- Seals the plastic encoder cover of a servo motor to its aluminium rear bracket, to IP65.
- Datum: the bracket's flat rear face and the shaft axis; y up.
- Bracket outline: a 39.8 mm circle clipped to 38.6 mm square, with a block 26 mm wide from y −20 to 21 and side blocks out to x ±19.4 and ±20. The gasket shouldn't show outside it.
- A locating ring on the bracket, 33.2 mm across and 2 high, lies inside the gasket.
- Cover: its rim stops 0.8 mm above the face, on four feet 4.4 mm across at (±17, ±10.4). Screws pass through these feet, so water can reach them.
- The bracket runs at about 110 °C.
- The cover comes off for service, and the gasket stays loose.
- 100,000 a year.

At 110 °C a common nitrile rubber hardens early, so this one is hydrogenated nitrile, HNBR, pressed in a closed mould.

The screw holes are open to water, so the seal must run inside them. The outline follows the bracket but turns in round each foot, 0.1 mm clear. Between foot and locating ring a strip just under 1 mm wide is left.

A flat sheet in a fixed 0.8 mm gap would need close thickness to seal at all. The gasket is therefore 0.7 mm thick, with a bead 0.3 mm high and 0.7 wide on top. The cover's rim squeezes the bead by 0.2 mm, which takes little force from four small screws. The bead runs 0.15 mm inside the edge, and so fits the narrow strips too. The 33.3 mm hole drops over the ring, which holds the loose gasket in place while the cover goes on.

The model, in CadQuery:

```python
"""Cover gasket."""

import cadquery as cq

FLANGE = 40
BLOCK_W, BLOCK_TOP, ARC_R = 26, 21, 19.9
COVER_SCREW_X = 17
COVER_SCREW_Y = 10.4
GASKET_T = 0.7
BEAD_H, BEAD_W, BEAD_INSET = 0.3, 0.7, 0.15
FOOT_R = 2.2
SPIGOT_OD = 33.2

# four blocks with arcs between them
blocks = (
    cq.Workplane("XY")
    .center(0, (BLOCK_TOP - FLANGE / 2) / 2)
    .rect(BLOCK_W, BLOCK_TOP + FLANGE / 2)
    .extrude(GASKET_T)
    .edges("|Z")
    .fillet(1)
)
sides = cq.Workplane("XY").rect(FLANGE, 2 * COVER_SCREW_Y).extrude(GASKET_T)

# it runs inside the four screws
screw_notches = (
    cq.Workplane("XY")
    .rarray(2 * (COVER_SCREW_X + FOOT_R), 2 * (COVER_SCREW_Y + FOOT_R), 2, 2)
    .rect(4 * FOOT_R + 0.2, 4 * FOOT_R + 0.2)
    .extrude(GASKET_T)
    .edges("|Z")
    .fillet(FOOT_R + 0.1)
)
plate = (
    cq.Workplane("XY")
    .circle(ARC_R)
    .extrude(GASKET_T)
    .union(sides)
    .union(blocks)
    .cut(screw_notches)
)


def inset(distance):
    """The plate's outline, moved inwards and raised to the height of the bead."""
    return (
        plate.faces(">Z")
        .wires()
        .toPending()
        .offset2D(-distance)
        .extrude(BEAD_H, combine=False)
    )


# the bead that the cover's rim squeezes
bead = inset(BEAD_INSET).cut(inset(BEAD_INSET + BEAD_W))

spigot = cq.Workplane("XY").circle(SPIGOT_OD / 2 + 0.05).extrude(GASKET_T + BEAD_H)

result = plate.union(bead).cut(spigot)
```
